A mower's rotor is lifted into its housing from below, through an open slot in each end plate. Once it is in, the slot lies behind the bearing and needs bridging. That is this part's job, together with keeping most of the clippings in.

Datum: the rotor's axis and the end plate's outer face. The slot is 40 mm wide, and runs from 20 mm above the axis down through the plate's lower edge, 126 mm below. A flange bearing unit, 108 mm square, bolts on over your part with four M10 bolts on an 83 mm square, into nuts welded behind the end plate. The rotor's neck, 38 mm across, turns through the middle. Below, a skid plate on the same face begins at 108 mm radius. At the mower's right end a belt guard also surrounds the bearing: its band lies between 103 and 105 mm radius, and starts 0.5 mm off the end plate's face.

The bearing passes on about 2 kN in any radial direction, at 47 Hz. Your part must slide on over the shaft's end. 400 a year.

A flat plate clamped between bearing and end plate is enough, since the four bolts carry the radial load into the end plate by friction. I cut it from 3 mm S235.

The upper part is 112 mm wide, 2 mm more than the bearing's flange on each side, so the flange has a full seat across the slot. The four holes are 11 mm. The middle hole is 41 mm, which leaves 1.5 mm round the turning neck: enough to avoid rubbing, and small enough to hold back most grass.

Below the flange the plate tapers to 56 mm, which still laps the 40 mm slot by 8 mm a side. It ends 103 mm below the axis, which makes the plate 159 mm high and leaves 5 mm open above the skid at the middle and about 2 mm at the tail's corners. A tail 11 mm shorter would clear the belt guard, but would leave a strip about 16 mm high open, enough for a stone to fly out. At the right end the tail reaches into the guard's band, so I ask the guard's designer for a notch in the band's inner edge, straight below the rotor's axis, 70 mm wide and 5 mm deep. Without it the guard doesn't go on. What stays open still needs watching in the thrown-object test.

The model, in FreeCAD:

```python
"""Bearing carrier, seen from the side with z up. The origin is on the rotor's axis, in the plate's middle plane, 1.5 mm out from the end plate's face."""

import math
import FreeCAD as App
import Part
from FreeCAD import Vector

SHEET = 3
CLEAR = {3: 3.4, 4: 4.5, 5: 5.5, 6: 6.6, 8: 9, 10: 11, 12: 13}  # ISO 273 holes
ROTOR_SLOT, CARRIER = 40, (112, 159)  # the tail ends 5 mm above the skid, in a notch in the belt guard's band
STUB_D = 30
STUB_NECK = 38
UCF = {  # bore: flange, bolt spacing, flange thickness, housing height, whole height, insert, inner ring, its length
    25: (95, 70, 14, 27, 35.8, 52, 33.7, 34.1),
    30: (108, 83, 14, 31, 40.2, 62, 39.7, 38.1),
}


def toward(point, length, degrees):
    return (point[0] + length * math.cos(math.radians(degrees)), point[1] + length * math.sin(math.radians(degrees)))


def ring_of(centre, d, count=4, start=45):
    return [toward(centre, d / 2, start + 360 * k / count) for k in range(count)]


def bolt_square(centre, bore, start=45):
    """The four holes of a UCF bearing unit."""
    return ring_of(centre, UCF[bore][1] * math.sqrt(2), 4, start)


def outline(corners):
    """A face from corners (x, z, radius), on the plate's low y side."""
    spots, runs = [Vector(x, -SHEET / 2, z) for x, z, r in corners], []
    for k, (x, z, r) in enumerate(corners):
        here = spots[k]
        back = (spots[k - 1] - here).normalize()
        on = (spots[(k + 1) % len(spots)] - here).normalize()
        half = back.getAngle(on) / 2
        reach = r / math.tan(half)
        middle = (back + on).normalize() * (r / math.sin(half) - r)
        runs.append([here + back * reach, here + middle, here + on * reach])
    edges = []
    for run, following in zip(runs, runs[1:] + runs[:1]):
        edges.append(Part.Arc(*run).toShape())
        edges.append(Part.LineSegment(run[-1], following[0]).toShape())
    return Part.Face(Part.Wire(edges))


def pierce(plate, points, d):
    holes = [Part.makeCylinder(d / 2, SHEET + 2, Vector(x, -SHEET / 2 - 1, z), Vector(0, 1, 0)) for x, z in points]
    return plate.cut(holes)


w, h = CARRIER
carrier = outline([(-w / 2, w / 2, 14), (w / 2, w / 2, 14), (w / 2, -w / 2, 14), (ROTOR_SLOT * 0.7, w / 2 - h, 6), (-ROTOR_SLOT * 0.7, w / 2 - h, 6), (-w / 2, -w / 2, 14)]).extrude(Vector(0, SHEET, 0))
carrier = pierce(carrier, [(0, 0)], STUB_NECK + 3)
carrier = pierce(carrier, bolt_square((0, 0), STUB_D), CLEAR[10])

result = carrier
Part.show(result)
```
